Background: the last pinion in a welding table's rotation drive. A shaft-mounted reducer hangs on it. Heights are from the middle of the wheel's teeth, up positive.

1. Wheel: 104 teeth, module 2.5, 20°, 40 mm wide, at 151.25 mm centres.
2. Full load: 4.5 kN at the teeth, 102 N·m in the shaft, either direction, below 10 rpm.
3. Lower support: plain bush, 20 mm bore, from −44 to −24.
4. Upper support: 6206 ball bearing (30 × 62 × 16), from 30.5 to 46.5, which also fixes the shaft endways.
5. Reducer: hollow shaft of 25 mm bore with an 8 mm keyway, from 124.5 to 216.5. The pinion must hold it endways.
6. The pinion enters its housing from above, through a 54 mm bore.
7. Annual quantity: 40.

The centres and module leave 17 teeth, with a tip diameter of 47.5 mm that passes the 54 mm bore. Teeth this close to the shaft's size are best cut on it, so pinion and shaft are one piece of 42CrMo4: turned, hobbed, induction hardened on the teeth and ground on the seats. They are 44 mm wide, so the wheel stays covered if heights differ by 2 mm.

Full load bends a tooth to about 4,500 / (40 × 2.5 × 0.3) = 150 MPa. The 25 mm end twists at 33 MPa.

The 150 MPa takes the load as even along the tooth. But at full load the pinion leans by 0.6 mrad, or 0.024 mm across the wheel's 40 mm, which would crowd the load onto one end of straight teeth. So the flanks are hobbed with a crown of 0.012 mm over those 40 mm. At 10 mm from the middle they slope by 2 × 0.012 × 10 / 20² = 0.0006, which is the lean, so the load centres there and not on the end. Even if only half the width carried it, the tooth would bend at 2 × 150 = 300 MPa, under half the 650 MPa at which tempered 42CrMo4 yields. The model draws the flanks straight and notes the crown for the drawing.

Below the teeth is a 19.97 mm journal for the bush. Above them a 36 mm collar and a circlip groove locate the ball bearing on a 30.01 mm seat. The shaft then drops to 29.5, so the bearing slides on easily, and to 24.98 for the reducer, with a 70 mm keyseat. The step below the reducer and a circlip groove above hold it.

The model, in build123d:

```python
"""Turn pinion. z points up; z = 0 lies 134.5 above the middle of the wheel's teeth."""

import math
from types import SimpleNamespace as Sizes
from build123d import *

def sin(angle):
    return math.sin(math.radians(angle))


def cos(angle):
    return math.cos(math.radians(angle))


def tan(angle):
    return math.tan(math.radians(angle))


def polar(radius, angle):
    return (radius * cos(angle), radius * sin(angle))


def bolt_circle(diameter, count, start=0, centre=(0, 0)):
    return [(centre[0] + diameter / 2 * cos(start + 360 * k / count), centre[1] + diameter / 2 * sin(start + 360 * k / count)) for k in range(count)]


SHIM = Sizes(d=35, bore=25.1, t=1)  # DIN 988; thinner or thicker packs are chosen at assembly
CHAMFER = 1  # lead-in of seats and shaft ends
SLEEVE_OUT = 4  # a reducer's hollow shaft stands so far out of its faces
LOWER = Sizes(bore=70, d=125, t=41, cup=32, z=-58)  # 33214
SEAL_T = 0.5
WHEEL_TOP = LOWER.z - LOWER.t - SEAL_T
WHEEL = Sizes(bore=65, hub=92, length=70, teeth=15, w=40, recess=71, recess_l=4, holes=20)
WHEEL_Z = WHEEL_TOP - WHEEL.length
TURN_M = 2.5
TURN_PINION_Z = 17  # flanks hobbed with a crown of 0.012 over the wheel's width, for a lean of 0.6 mrad at full load; drawn straight
TURN_BACKLASH = 0.1
TURN_BOX = Sizes(second=50, first=30, span=130, half=60, corner=12, wide=35, face=42, spigot=70, circle=85, screws=4, sleeve=40, bore=25, key=(8, 3.3),
                 worm=13, barrel=30, input_worm=9, input_barrel=27, head=40, head_w=56, way=-1, inlet=55, flange=90, flange_t=8, ratios=(30, 10))  # sizes 030 and 050
TURN_BOX_Z = 36
CARRIER = Sizes(t=23, w=148, r=60, pilot=LOWER.d + 0.03, bore=80, circle=142, screws=8, dowel=8, dowel_l=30, dowel_in=12)
BALL = Sizes(bore=30, d=62, w=16, z=-104)  # 6206
PINION_BUSH = Sizes(bore=20, d=23, length=20)
TURN_PINION = Sizes(w=44, journal=PINION_BUSH.bore - 0.03, collar=36, seat=30.01, seat_top=-83, seat_groove=(28.6, 1.6), neck=29.5, d=24.98, end=88, groove=(23.9, 1.3))
TURN_TEETH_Z = WHEEL_Z + WHEEL.teeth + (WHEEL.w - TURN_PINION.w) / 2
HOUSING = Sizes(flange=112, t=10, d=78, bore=54, spigot=CARRIER.bore - 0.03, floor=TURN_TEETH_Z - 2, groove=(65, 2.15), flat=16.5, flat_top=-110, holes=bolt_circle(96, 4, 45))  # its flat clears the wheel
HOUSING_END = HOUSING.floor - PINION_BUSH.length
TURN_KEY = Sizes(w=8, h=7, length=70, deep=4, hub=3.3, at=TURN_BOX_Z)  # DIN 6885 A


def spot(origin, x_dir=(1, 0, 0), z_dir=(0, 0, 1)):
    return Location(Plane(origin, x_dir, z_dir))


def broken(profile):
    """Radius and z of a turned outline whose corners are (diameter, z) or (diameter, z, chamfer)."""
    points = [Vector(d / 2, z) for d, z, *_ in profile]
    out = []
    for k, (here, corner) in enumerate(zip(points, profile)):
        beside = (points[k - 1], points[(k + 1) % len(points)])
        out += [here + (other - here).normalized() * corner[2] for other in beside] if len(corner) > 2 else [here]
    return [(p.X, p.Y) for p in out]


def turned(profile):
    with BuildPart() as blank:
        with BuildSketch(Plane.XZ):
            Polygon(*broken(profile), align=None)
        revolve(axis=Axis.Z)
    return blank.part


def tooth_gaps(module, teeth, backlash, which=None, shift=0):
    """The gaps of a 20 degree involute gear that has a tooth on +x, with the root that the hob's corner leaves."""
    pitch, space, corner = module * teeth / 2, (math.pi / 2 - 2 * shift * tan(20)) * module + backlash, 0.2 * module
    base, root, tip, deep = pitch * cos(20), pitch - (1.25 - shift) * module, pitch + (1.1 + shift) * module, (1.25 - shift) * module - corner
    land = space / 2 - deep * tan(20) - corner / cos(20)
    involute = lambda r: math.degrees(math.tan(a := math.acos(min(1, base / r))) - a)
    rolled = lambda a: Vector(pitch - deep - corner * cos(a), deep * tan(a) + corner * sin(a)).rotate(Axis.Z, math.degrees((land - deep * tan(a)) / pitch))
    foot = [rolled(a) for a in (0, 25, 45, 58, 66, 70)]
    radii = [foot[-1].length + (tip - foot[-1].length) * (k / 4) ** 1.5 for k in range(1, 5)]
    flank = [foot[-1], *[Vector(polar(r, math.degrees(space / 2 / pitch) + involute(r) - involute(pitch))) for r in radii]]
    with BuildSketch() as gap:
        with BuildLine():
            Spline(*foot)
            Spline(*flank)
            Line(flank[-1], (tip + module, 0))
            mirror(about=Plane.XZ)
            ThreePointArc(foot[0], (root, 0), (foot[0].X, -foot[0].Y))
        make_face()
    return [gap.face().rotate(Axis.Z, 360 * (k + 0.5) / teeth) for k in which or range(teeth)]


def key_place(key, shaft):
    """The floor of a keyway on the +x side of a shaft along z."""
    return spot((round(shaft) / 2 - key.deep, 0, key.at), (0, 0, 1), (1, 0, 0))


def cut_keyseat(key, shaft):
    with BuildSketch(Plane(key_place(key, shaft))) as seat:
        SlotOverall(key.length, key.w)
    extrude(seat.sketch, amount=key.h, mode=Mode.SUBTRACT)


HOUSING_CLIP_Z = BALL.z + BALL.w
TURN_PINION_D, TURN_TEETH_TOP = TURN_M * (TURN_PINION_Z + 2), TURN_TEETH_Z + TURN_PINION.w
TURN_STEP_Z, TURN_CLIP_Z = TURN_BOX_Z - TURN_BOX.face - SLEEVE_OUT, TURN_BOX_Z + TURN_BOX.face + SLEEVE_OUT + SHIM.t


def grooved(d, z, groove):
    return [(d, z), (groove[0], z), (groove[0], z + groove[1]), (d, z + groove[1])]


TURN_PINION_PROFILE = [(0, HOUSING_END), (TURN_PINION.journal, HOUSING_END, CHAMFER), (TURN_PINION.journal, TURN_TEETH_Z), (TURN_PINION_D, TURN_TEETH_Z, CHAMFER), (TURN_PINION_D, TURN_TEETH_TOP, CHAMFER),
                       (TURN_PINION.collar, TURN_TEETH_TOP), (TURN_PINION.collar, BALL.z, 0.5), (TURN_PINION.seat, BALL.z), *grooved(TURN_PINION.seat, HOUSING_CLIP_Z, TURN_PINION.seat_groove),
                       (TURN_PINION.seat, TURN_PINION.seat_top), (TURN_PINION.neck, TURN_PINION.seat_top + CHAMFER), (TURN_PINION.neck, TURN_STEP_Z, 0.3), (TURN_PINION.d, TURN_STEP_Z),
                       *grooved(TURN_PINION.d, TURN_CLIP_Z, TURN_PINION.groove), (TURN_PINION.d, TURN_PINION.end, 0.5), (0, TURN_PINION.end)]

with BuildPart() as pinion:
    add(turned(TURN_PINION_PROFILE))
    extrude([Pos(0, 0, TURN_TEETH_Z) * gap for gap in tooth_gaps(TURN_M, TURN_PINION_Z, TURN_BACKLASH)], amount=TURN_PINION.w, dir=(0, 0, 1), mode=Mode.SUBTRACT)
    cut_keyseat(TURN_KEY, TURN_PINION.d)

result = pinion.part
```
